The bed of our gantry machining centre stands on levelling studs, and each stud needs a thread under a leg tube. Please design the piece that gives it.

Datum: the tube's underside, on the stud's axis.
- Leg tube: mild steel, 200 mm wide, 10 mm wall, flat over the middle 160 mm. It has a 25 mm hole on the axis, and its open end is 55 mm away.
- Stud: M24 × 3, upright. It runs through into the tube, where a lock nut sits on the wall.
- Floor: 115 mm below the datum. Keep the lowest 65 mm free for the foot and a spanner.

Load: 10 kN down, with the gantry overhead and a full table. The hall is dry, with oil mist. We need 200 a year.

The tube's 10 mm wall would hold only three turns of an M24 thread, so the pad's job is thread length. I make it 25 mm thick, about one stud diameter, which gives eight turns for 10 kN. It ends 90 mm above the floor, well clear of the spanner's room.

It is a plain 80 mm square sawn from S235 flat bar, which welds to the tube without trouble. The square leaves 40 mm of flat tube on each side for the fillet weld, and stops 15 mm short of the tube's open end. The M24 thread goes right through and is tapped after welding, so heat can't distort it and it lines up with the hole in the tube. Sharp edges are tumbled off first, and the pad is painted with the bed, thread masked.

The model, in CadQuery:

```python
"""Foot pad."""

import cadquery as cq

FOOT_PAD = 80
FOOT_PAD_T = 25

pad = (
    cq.Workplane("XY")
    .rect(FOOT_PAD, FOOT_PAD)
    .circle(24 / 2)
    .extrude(-FOOT_PAD_T)
)

result = pad
```
